In a sealed DC contactor a steel plunger with 3.5 mm of travel lifts a contact bridge by a shaft; 200,000 shafts are needed a year. Measured from the plunger's back face with the contacts open, the shaft screws into an M4 x 0.5 thread from 0 to 5.6 mm, slides in a 4.2 mm bore from 16.1 to 19.1 mm, carries a 0.6 mm thick DIN 6799 E-clip (size 3.2) with its upper face at 20.3 mm, under a 4 x 8 mm shim ring and the contact spring, and holds the bridge's bush (bore 4.2 mm) down at 34.6 mm, on the floor of a well 6.9 mm wide and 3.6 mm deep. The spring gives 23 N open and 36 N closed, when the shaft has gone 1 mm further than the bridge; this 1 mm is set by turning the shaft from the plunger's back, and the shaft mustn't carry flux across the gap between plunger and pole plate.

The shaft crosses the magnetic gap, so ordinary steel would let flux bypass it. I use 316 stainless, which stays practically non-magnetic when cold-headed.

It is headed from 4 mm wire, which leaves 0.1 mm a side in the 4.2 mm bores. The head is 6.5 x 1.2 mm. It takes about 3.2 mm of wire, less than one diameter, so it is easy to upset. It overlaps the bush's bore by 1.15 mm a side and stays below the well's rim even after the 1 mm of overtravel.

Thread and clip groove are rolled. For the thread, the header first reduces the wire's end to about 3.6 mm, as rolling raises the crests to 4 mm; rolled on the full 4 mm, it would come out at about 4.3 mm, too thick for the plunger and the 4.2 mm bores. The groove is 3.2 mm across and 0.65 mm wide for the 0.6 mm clip. Its 8 mm² carry the spring's 23 N, while the contacts are open, at 2.9 MPa, so this load decides nothing.

The thread is 7 mm long, 1.4 mm more than the plunger's. The shaft can thus start over 1 mm too deep and be turned out until the overtravel is right; two turns are 1 mm. A slot 0.8 mm wide and 1 mm deep in the threaded end takes the setting blade, as the head is out of reach.

CAD program (build123d, mm):

```python
"""Shaft."""

from build123d import *

FIT = 0.1
UP = (Align.CENTER, Align.CENTER, Align.MIN)
HOUSING_FLOOR = 1.8
CUP_T = 1.5
BOBBIN_H = 17.5
BUFFER_T = 2
PLATE_T = 2.5
SHAFT_D = 4
SHAFT_CHAMFER = 0.3
HEAD_D, HEAD_H, SLOT_W, SLOT_DEPTH = 6.5, 1.2, 0.8, 1
CLIP_GROOVE = 3.2
CLIP_T = 0.6
GROOVE_W = 0.65
CLIP_RISE = 0.6
WASHER_T = 0.5
CONTACT_FITTED = 6.9
BRIDGE_T = 4.5
BUSH_T = 1
WELL_FLOOR = 1.4
FLOOR_T = 1
SLEEVE_Z = HOUSING_FLOOR + CUP_T
BOBBIN_Z = SLEEVE_Z + FIT  # the coil's bobbin starts 0.1 mm above the lower end of the sleeve round the plunger
PLATE_Z = BOBBIN_Z + BOBBIN_H
FLOOR_Z = PLATE_Z + PLATE_T
CHAMBER_Z = FLOOR_Z + FLOOR_T
PLUNGER_Z = SLEEVE_Z + BUFFER_T
CLIP_Z = CHAMBER_Z + CLIP_RISE
WASHER_Z = CLIP_Z + CLIP_T
BUSH_Z = WASHER_Z + WASHER_T + CONTACT_FITTED
BRIDGE_Z = BUSH_Z + BUSH_T
SHAFT_L = BRIDGE_Z + BRIDGE_T + WELL_FLOOR - PLUNGER_Z
SHAFT_GROOVE = CLIP_Z - PLUNGER_Z


def ring(outside, bore, height):
    with BuildPart() as part:
        Cylinder(outside / 2, height, align=UP)
        Hole(bore / 2)
    return part.part


with BuildPart() as shaft:
    Cylinder(SHAFT_D / 2, SHAFT_L, align=UP)
    chamfer(shaft.edges().sort_by(Axis.Z)[0], SHAFT_CHAMFER)
    with Locations((0, 0, SHAFT_L)):
        Cylinder(HEAD_D / 2, HEAD_H, align=UP)
    chamfer(shaft.edges().sort_by(Axis.Z)[-1], SHAFT_CHAMFER)
    with Locations((0, 0, SHAFT_GROOVE)):
        add(ring(SHAFT_D, CLIP_GROOVE, GROOVE_W), mode=Mode.SUBTRACT)
    Box(SHAFT_D, SLOT_W, SLOT_DEPTH, align=UP, mode=Mode.SUBTRACT)  # for the setting tool's blade

result = shaft.part
```
